Background: a beginner's racing quadcopter has four equal arms, 90 degrees apart, each carrying a motor. Arms break in crashes and are sold as spares, so they must be cheap.

Requirements, measured outwards from the craft's centre:

1. The root is clamped between two flat plates, which reach 16 to 17 mm out, by M2 screws at 4.5 and 13 mm. The other three arms meet it at the centre.
2. The motor stands on top at 71 mm: four M2 screws on a 9 mm circle, at 45 degrees to the arm. Its shaft and a 2.9 mm clip reach 1.6 mm below its seat. The bell is 14 mm across and must not take a head-on knock.
3. A lighting board 5.5 mm wide lies on top from 21 to 55 mm. Heat-shrink sleeves of 8 mm bore slide on from the root.
4. Thrust is up to 2.5 N upwards. The motor may lean 5 degrees and swing 0.5 mm sideways, no more.
5. 40,000 a year, plus spares.

Lean sets the thickness. A beam 5.5 mm wide, as wide as the lighting board, in 2.5 mm phenolic laminate (7 GPa) slopes 2.5 x 54² / (2 x 7000 x 7.2) = 0.07 rad, or 4 degrees. In 2 mm sheet it would be 8. Stress is 23 MPa, so this cheap sheet will do, and routing gives the whole shape in one set-up.

Side swing comes from the root screws, only 8.5 mm apart. Play in the holes grows 58 / 8.5 + 0.5 = 7.3 times at the motor. An M2 thread measures 1.89 to 1.98 mm, so holes of 2.05 mm would allow 0.5 to 1.2 mm and miss the limit by up to 0.7; 2.2 mm holes would allow up to 2.3. Both holes are therefore 1.95 mm, and no larger: the thinnest screw, 1.886 mm, then allows 7.3 x 0.064 = 0.47 mm, and the thickest, 0.03 mm over size, cuts its own way through the laminate. The root ends in a right-angled point, so the four arms butt on each other and key against a knock. It is 7.5 mm wide, 7.9 across its corners, and passes the sleeves.

The outer end is a fork 13.6 mm wide. Its prongs reach 9.8 mm past the motor's axis, beyond the bell's 7 mm radius, and meet a flat obstacle before the bell does. A 4 mm hole clears shaft and clip.

CAD program (CadQuery, mm):

```python
"""Arm."""

import cadquery as cq

M2_CLEAR = 2.2
M2_CLOSE = 1.95  # the two holes that place an arm, and so keep its propeller off the tail; no larger, for an M2 thread may measure only 1.89
ARM_T = 2.5
WHEELBASE = 142
MOTOR_R = WHEELBASE / 2
ARM_W = 5.5
ROOT_W = 7.5
FORK_W = 13.6
ROOT_POINT = 0.03  # from the centre: the mitred roots butt on each other and key the arms against a knock
ROOT_SCREWS = (4.5, 13)  # from the centre
MOTOR_PCD = 9  # 11xx motor foot: four M2 on a 9 mm circle
CLIP_RELIEF = 4
ARM_OUTLINE = [(ROOT_POINT, 0, 1), (ROOT_POINT + ROOT_W / 2, ROOT_W / 2, 0.5), (15, ROOT_W / 2, 4), (18.5, ARM_W / 2, 4), (MOTOR_R - 7.5, ARM_W / 2, 1.2),
               (MOTOR_R - 4, FORK_W / 2, 1.5), (MOTOR_R + 12, FORK_W / 2, 1.4), (MOTOR_R + 4.5, 0, 1.3)]


def outline(half, thickness):
    """A plate, symmetric about x, from the rows of its upper half."""
    rows = half + [(x, -y, r) for x, y, r in reversed(half) if y]
    plate = cq.Workplane("XY").polyline([(x, y) for x, y, _ in rows]).close().extrude(thickness)
    for x, y, r in rows:
        plate = plate.edges(cq.selectors.NearestToPointSelector((x, y, thickness / 2))).fillet(r)
    return plate


arm = (
    outline(ARM_OUTLINE, ARM_T)
    .faces(">Z").workplane(origin=(0, 0, ARM_T))
    .pushPoints([(r, 0) for r in ROOT_SCREWS]).hole(M2_CLOSE)
    .center(MOTOR_R, 0)
    .polarArray(MOTOR_PCD / 2, 45, 360, 4).hole(M2_CLEAR)
    .pushPoints([(0, 0)]).hole(CLIP_RELIEF)
)

result = arm
```
